At the right edge of a microscope's stage, this part runs front to back and carries the beam that moves the dish. Datum: the knob shaft's axis at stage-top height; x right, y back, z up.

- Rail: a 60 degree dovetail centred at z = -12, neck 11 mm at x = -16, face at x = -10, from y = -165 to 45. A loose 1.5 mm strip takes up its play, set from below.
- Rack on the rail: z -13 to -7, teeth to x = -4.5.
- Shaft, inserted from below: shoulder at z = -25, journals 11.97 mm (to z = -20) and 7.97 mm (z -7 to -3), an 11 mm pinion between. A 4 mm shaft runs through it and out above.
- Beam: underside at z = 11, rear edge at y = 39, with screw holes at (-9, 35) and (4, 35).
- The dish holder sweeps over, from z = 0.3, up to y = 30.5.
- Travel y -66 to 9, stopped in a rail slot 78 x 3.4 mm at z = -16, from y = -107.5 to -29.5 and 2 mm deep. Drag acts up to 175 mm from the rail.
- 2,000 a year.

A sliding block jams if it is pushed too far to one side of its rail. I make the carriage 138 mm long, of which at least 122 mm stays on the rail. The dovetail's slanted flanks take an outward pull with twice its force, so at friction 0.15 it would lock only if pushed from beyond 122 / (3 x 0.15) = 271 mm. The pinion pushes within 11 mm of the rail. Drag at the 175 mm asked therefore can't lock it, but raises the push needed to about 1.7 times the drag.

It is milled from 6061 and anodised. The dovetail groove is 1.7 mm wider than the rail, for the 1.5 mm strip, and three M3 screws press the strip from below.

The shaft's bore steps from 12 to 8 to 4.05 mm, all from below. The wide part takes the large journal and lets the pinion through, so there is a bearing on each side of the teeth. A slot along the block clears the rack.

The top lies at z = -0.2, half a millimetre under the sweeping holder. Only a post behind y = 31 rises to the beam. That leaves the beam a seat just 8 mm deep.

A 3 mm pin pressed in from the right enters the rail's slot: 78 - 3 = 75 mm of travel.

The model, in CadQuery:

```python
"""Guide carriage."""

from math import radians, tan
import cadquery as cq

MODULE = 0.5
PINION = 20
PINION_R = MODULE * PINION / 2
GUIDE_TEETH = (-13, -7)
RACK_BACK = 5
RAIL_FACE = -PINION_R - RACK_BACK
RAIL_Z = -12
Y_STOP = (-40, -16)
BEAM_Z = 11
BEAM_SCREWS = [(-9, 35), (4, 35)]
GIB_T = 1.5
Y_GIB = (11, 6, 134, range(-50, 51, 50))
PITCH = {2: 0.4, 3: 0.5, 4: 0.7, 5: 0.8}


def block(x0, x1, y0, y1, z0, z1):
    return cq.Workplane("XY", origin=(x0, y0, z0)).box(x1 - x0, y1 - y0, z1 - z0, centered=False)


def holes(body, plane, points, *steps):
    """A stepped hole of (diameter, depth) under each point of the plane."""
    for d, depth in steps:
        body = body.cut(plane.pushPoints(points).circle(d / 2).extrude(-depth))
    return body


def tapped(body, plane, points, d, depth):
    return holes(body, plane, points, (d, depth), (d - PITCH[d], depth + 3 * PITCH[d]))


def dovetail(origin, neck, height, length):
    """A 60 degree way: it runs along Y and widens along X."""
    top = neck / 2 + height * tan(radians(30))
    return (
        cq.Workplane("XZ", origin=origin)
        .polyline([(0, -neck / 2), (height, -top), (height, top), (0, neck / 2)])
        .close()
        .extrude(length / 2, both=True)
    )


def gibbed_groove(body, gib, x, y, z):
    room = GIB_T + 0.2
    body = body.cut(dovetail((x, y, z - room / 2), gib[0] + room, gib[1] + 0.3, 400))
    # The points of the screws that set a gib, each in a dimple 0.6 deep.
    point_z = z - (gib[0] / 2 + 3 * tan(radians(30)) + GIB_T - 0.6)
    below = cq.Workplane("YX", origin=(x + 3, y, point_z - 12))
    return holes(body, below, [(s, 0) for s in gib[3]], (3, 12.5))


body = block(RAIL_FACE - 6, 10, -86, 52, -25, -0.2)
body = body.union(block(RAIL_FACE - 6, 10, 31, 52, -0.2, BEAM_Z))
body = gibbed_groove(body, Y_GIB, RAIL_FACE - 6, -17, RAIL_Z)
body = body.cut(block(RAIL_FACE, -3.5, -86, 52, GUIDE_TEETH[0] - 0.5, GUIDE_TEETH[1] + 0.5))

underside = cq.Workplane("YX", origin=(0, 0, -25))
body = holes(body, underside, [(0, 0)], (12, 25.5 + GUIDE_TEETH[1]), (8, 22.5), (4.05, 25))

right_side = cq.Workplane("YZ", origin=(10, 0, 0))
body = holes(body, right_side, [Y_STOP], (2.98, 20))

beam_seat = cq.Workplane("XY", origin=(0, 0, BEAM_Z))
body = tapped(body, beam_seat, BEAM_SCREWS, 3, 7)

result = body
```
